- Links one jaw of a bag gripper to a tie rod, so that both jaws open alike.
- Datum: axis of the jaw's shaft, 25 mm in diameter.
- The jaw's plate is already welded along the shaft's underside, so nothing can pass round the shaft or be slid on from its end.
- The rod's pin, 12 mm, lies 45 mm from the axis on the side away from the plate. The rod's fork has a slot 12 mm wide and 24 mm deep behind the pin.
- Motion: 35° back and forth, 400 times an hour, dusty, no regular greasing.
- Load: if one cylinder fails, the other drives both jaws with 88 N m. That puts about 2 kN on the pin, nearly square to the crank.
- A year's need is 60.

Since the shaft can't be passed through a closed eye, the crank sits on it like a saddle. Its foot has a 25 mm recess that ends 4 mm short of the shaft's middle, so it drops on from the free side and is welded along both faces.

It is laser-cut from 10 mm S235, which leaves 1 mm on each side in the fork's slot. The eye has a 16 mm radius and fits the 24 mm deep fork. It is reamed to 16 mm for a sintered bronze bush, whose own oil serves the pin. The pressure is 2,000 / (12 x 10) = 17 MPa.

Just above the shaft the plate is about 30 mm wide. There 2,000 N x 32.5 mm gives 43 MPa. The weld runs along two arcs of 31 mm, whose centre lies 9.5 mm above the shaft's axis. About that centre the pin's 2,000 N x 35.5 mm gives 71 N m. With a 3 mm throat the arcs have a polar moment of 12,300 mm4, and their ends lie 13 mm out. Turning and plain shear together put 72 MPa on these ends, against about 200 MPa that a fillet weld in S235 bears under a steady load.

CAD program (build123d, mm):

```python
"""Tie crank."""

from functools import cache
from math import acos, atan2, cos, hypot, sin
from build123d import *

def row(pitch, count):
    """Evenly spaced places, centred on 0."""
    return [pitch * (k - (count - 1) / 2) for k in range(count)]


JAW_SHAFT_D = 25
LEVER_T = 10
LEVER_R = 16
BUSH_D = 16
TIE_R = 45
TIE_SEAT = (30, 4)


def drill(points, d):
    """Holes right through, along z."""
    with Locations(*points):
        Cylinder(d / 2, 1000, mode=Mode.SUBTRACT)


def eye(foot):
    """A plate from an eye at the origin to the two ends of its welded edge."""
    with BuildPart() as part:
        with BuildSketch():
            Circle(LEVER_R)
            touch = []
            for (x, y), turn in zip(foot, (-1, 1)):
                angle = atan2(y, x) + turn * acos(LEVER_R / hypot(x, y))
                touch.append((LEVER_R * cos(angle), LEVER_R * sin(angle)))
            Polygon(touch[0], *foot, touch[1], align=None)
        extrude(amount=LEVER_T)
        drill([(0, 0)], BUSH_D)
    return part.part


@cache
def make_tie_crank():
    """It stands on the jaw's shaft, whose axis lies at y = -45; the origin is on the pin's axis."""
    w, rise = TIE_SEAT
    with BuildPart() as crank:
        add(eye([(x, rise - TIE_R) for x in row(w, 2)]))
        drill([(0, -TIE_R)], JAW_SHAFT_D)
    return crank.part


result = make_tie_crank()
```
